A small piston rod of 11.97 mm, always under delivery pressure of up to 315 bar, holds a pump's plate at full tilt and needs a cylinder that also supports its return spring. The cylinder stands in an M20 x 1.5 hole of a port block, with thread for 20.5 mm and a 5 mm oil feed behind; from the block's face, the rod's tip moves between 10 mm outside and 8 mm inside, and the rod's shoulder must be stopped 55 mm outside. The spring has a 20 mm inside and 26 mm outside diameter, is 105 mm long when free, and its fixed end rests 6 mm outside the face; the rod reaches 67 mm beyond the spring's other end and should enter the cylinder before the spring is squeezed. A valve plate beside it leaves 16 mm from its axis, and 3,000 are required yearly.

One turned piece does four jobs: cylinder, spring seat, spring guide and stop. It is made from 27 mm hexagon bar. The hexagon's corners reach 15.6 mm from the axis, so it clears the valve plate at whatever angle the thread tightens.

The 19 mm stem fits inside the spring and keeps it straight. It ends 55 mm from the block, where its face stops the rod's shoulder. That length also lets the rod enter by 11 mm while the spring is still free, so a fitter need not hold the spring compressed while finding the hole.

The 12 mm bore runs 10 mm into the threaded end, which leaves 2 mm beyond the rod's deepest point. In the stem, 315 bar makes about 73 MPa of hoop stress at the bore.

Tightening loads the thread relief most. At 110 N m the pull is roughly 27 kN on 130 mm², or 210 MPa. Case-hardening steel takes this and gives the rod a hard bore.

The part in CadQuery (millimetres):

```python
"""Bias guide."""

from math import cos, radians, tan
import cadquery as cq

PIVOT_X = 72
SEAM_X = 140
GUIDE_M = 20
GUIDE_HEX = 27
GUIDE_COLLAR = 6
GUIDE_THREAD = 18
FEED_D = 5
BIAS_D = 12
BIAS_L = 76
BIAS_STOP = 13
BIAS_GUIDE_D = 19


def across_corners(flats):
    return flats / cos(radians(30))


def collar(flats, z0, z1):
    """A hexagon's blank, with its corners broken at 30 degrees."""
    d = across_corners(flats) + 0.2
    rise = (d - flats + 1) / 2 * tan(radians(30))
    return [(flats - 1, z0), (d, z0 + rise), (d, z1 - rise), (flats - 1, z1)]


GUIDE_FOOT = collar(GUIDE_HEX, -GUIDE_COLLAR, 0) + [(GUIDE_M - 2.4, 0), (GUIDE_M - 2.4, 3), (GUIDE_M, 4.2), (GUIDE_M, GUIDE_THREAD - 1), (GUIDE_M - 2, GUIDE_THREAD)]
BIAS_END = PIVOT_X + BIAS_STOP - SEAM_X
BIAS_GUIDE = [(BIAS_GUIDE_D - 1, BIAS_END), (BIAS_GUIDE_D, BIAS_END + 0.5), (BIAS_GUIDE_D, -GUIDE_COLLAR)] + GUIDE_FOOT
BIAS_FLOOR = PIVOT_X + BIAS_L + 2 - SEAM_X
outside = BIAS_GUIDE
inside = [(FEED_D, GUIDE_THREAD), (FEED_D, BIAS_FLOOR), (BIAS_D, BIAS_FLOOR), (BIAS_D, BIAS_END + 0.5), (BIAS_D + 1, BIAS_END)]

hexagon = cq.Workplane("XY").polygon(6, across_corners(GUIDE_HEX)).extrude(100, both=True)

result = (
    cq.Workplane("XZ")
    .polyline([(d / 2, z) for d, z in outside + inside])
    .close()
    .revolve(360, (0, 0, 0), (0, 1, 0))
    .intersect(hexagon)
)
```
